- A bundle of cables and air lines runs through a hollow robot joint. This part holds the bundle still behind the motor, so that the twist of the joint never reaches the plugs.
- Datum: the joint's axis and the flat back of the encoder.
- Rubber grip round the bundle: snaps into a round hole of Ø34 in a plate 1.5 thick.
- Encoder: Ø62, with three lugs at 0°, 120° and 240°. Three M3 screws on a 73 mm circle pass through the lugs and hold encoder and brake.
- The encoder's plug stands out of its back at 60°, from radius 26.5 outward, and must stay free.
- Load: only the twist of loose cores, ±180°, with no weight.
- Dry, greasy room inside a sealed housing.
- Needed: 1,000 a year.

The load is slight and everything lies in one plane, so a flat piece of sheet is enough. The grip asks for 1.5 mm. Stainless steel needs no coating, and its laser-cut edges are tumbled smooth so that they don't nick the cables.

The shape is a ring with three arms. The ring has the 34 mm hole for the grip and is 40 mm across, which leaves 3 mm of metal round the rubber. Three arms, 8 mm wide with round ends, reach out to the encoder's lugs.

They use the M3 screws that are there already, so the clamp adds no threads and no fasteners. Between the arms the encoder's back stays open. The ring ends at radius 20, well short of the plug at 26.5. A full disc out to the screws would cover the plug.

CAD program (build123d, mm):

```python
"""Motor clamp L."""

import math
from types import SimpleNamespace as Sizes
from build123d import *

LEAD = 0.5
CLEAR = {2.5: 2.9, 3: 3.4, 4: 4.5, 5: 5.5, 6: 6.6, 8: 9, 12: 14}
ENCODER_T = 7
CLAMP_T = 1.5
INNER_SEAL_T = 4
BOARD_T = 1.6
LOW_SPACER = 3
HIGH_SPACER = 5
COIL_GAP = 2.5
SHIM_T = 0.15


def drive_size(**sizes):
    s = Sizes(**sizes)
    s.bearing_z = s.cup_length - s.boss_t + 2
    s.bearing_top = s.bearing_z + s.bearing_w
    s.sensor_z = s.bearing_top + s.flange_t
    s.sensor_top = s.sensor_z + s.sensor_t
    s.rim_top = s.sensor_top - SHIM_T * s.rim_shim
    s.board_z = s.sensor_top - LEAD + LOW_SPACER
    s.link_clamp_z = s.board_z + BOARD_T + HIGH_SPACER
    s.stack_top = -s.plate_t - COIL_GAP - s.end_turns
    s.stack_z = s.stack_top - s.stack
    s.back_wall = s.stack_z - s.end_turns - COIL_GAP
    s.motor_z = s.back_wall - s.rear[2] - 1.5
    s.brake_z = s.motor_z - s.brake_t
    s.encoder_z = s.brake_z - ENCODER_T
    s.nose_top = s.cam_w + 2
    s.front_top = s.nose_top - INNER_SEAL_T - 0.5
    s.front_z = s.front_top - s.front[2]
    s.inner_seal = (*s.front[:2], INNER_SEAL_T)
    s.sleeve_r, s.bore_r, s.post_r = s.gear_r + 4, s.tube_r - s.tube_wall, s.hub_r - 3
    s.tube_seat = 3 * s.tube_r
    s.spoke_r = (s.hub_r + s.rim_r) / 2
    s.lead_r, s.lead_hole = s.stator_r - 2.5 - s.lead_d / 2, s.lead_d + 1.5
    s.plug_r, s.brake_bolts = s.encoder_r - 2.5, min(s.brake_r - 3.5, s.stator_r - 2.5)
    return s


L = drive_size(
    name="L", gear=40, ratio=160, motor_nm=3.2, peak=840, amps=6, brake_nm=5, lead_d=6, tilt=(450, 1750),
    gear_r=67.5, gear_pilot=53.5, spline_w=21, cup_r=50.5, cup_wall=0.9, cup_length=53, boss_r=36, boss_t=8, clamp_t=4, cam_w=15,
    bearing_w=24, race_r=47, pilot_r=19, flange_t=3, tube_r=16, tube_wall=1, front=(35, 44, 5, "6707"), rear=(45, 55, 6, "6709"),
    hub_r=37, rim_r=46.5, sensor_r=60, sensor_t=16, spoke=6, board_r=42, bus_r=30, web_t=12, dowel=5, rim_shim=True,
    nose_r=24.5, seal=(65, 75, 5), plate_t=8, plate_rim=4.5, motor_flange=12, stator_r=52, gap_r=34, rotor_seat=25, stack=34, end_turns=7,
    brake_r=40, brake_t=17, brake_seat=21.5, encoder_r=31, encoder_seat=19.5, register_r=73, flange_depth=18, lip_r=85, plate_bolts=77,
    case=Sizes(m=6, length=80, r=60, n=12, sunk=6.5), cup=Sizes(m=8, length=25, r=28, n=8), hub=Sizes(m=8, length=25), rim=Sizes(m=8, length=25, r=53, n=6),
    cam=Sizes(m=4, length=20, r=28.5, n=4), ring=Sizes(m=6, length=16, r=85, n=8), brake_screw=30,
    grams=Sizes(spline=1080, cup=290, cam=520, outer=1150, inner=900, stator=1280, rotor=400, brake=490, disc=50))


def polar(r, degrees):
    return r * math.cos(math.radians(degrees)), r * math.sin(math.radians(degrees))


def circle_of(r, count, start=0):
    return [polar(r, start + 360 * k / count) for k in range(count)]


def make_flat_plate(outline, holes, thickness):
    """A plate or gasket from z = 0 up. holes: (diameter, spots)."""
    with BuildPart() as part:
        with BuildSketch():
            add(outline)
            for d, spots in holes:
                with Locations(spots):
                    Circle(d / 2, mode=Mode.SUBTRACT)
        extrude(amount=thickness)
    return part.part


def brake_spots(s):
    return circle_of(s.brake_bolts, 3)


def star_outline(r, arms):
    """A disc with round-ended arms: (reach, angle, width)."""
    with BuildSketch() as sketch:
        Circle(r)
        for reach, angle, width in arms:
            SlotCenterPoint(polar(reach / 2, angle), polar(reach, angle), width)
    return sketch.sketch


s = L

outline = star_outline(s.bore_r + 5, [(s.brake_bolts, a, 8) for a in (0, 120, 240)])

result = make_flat_plate(outline, [(2 * s.bore_r + 4, [(0, 0)]), (CLEAR[3], brake_spots(s))], CLAMP_T)
```
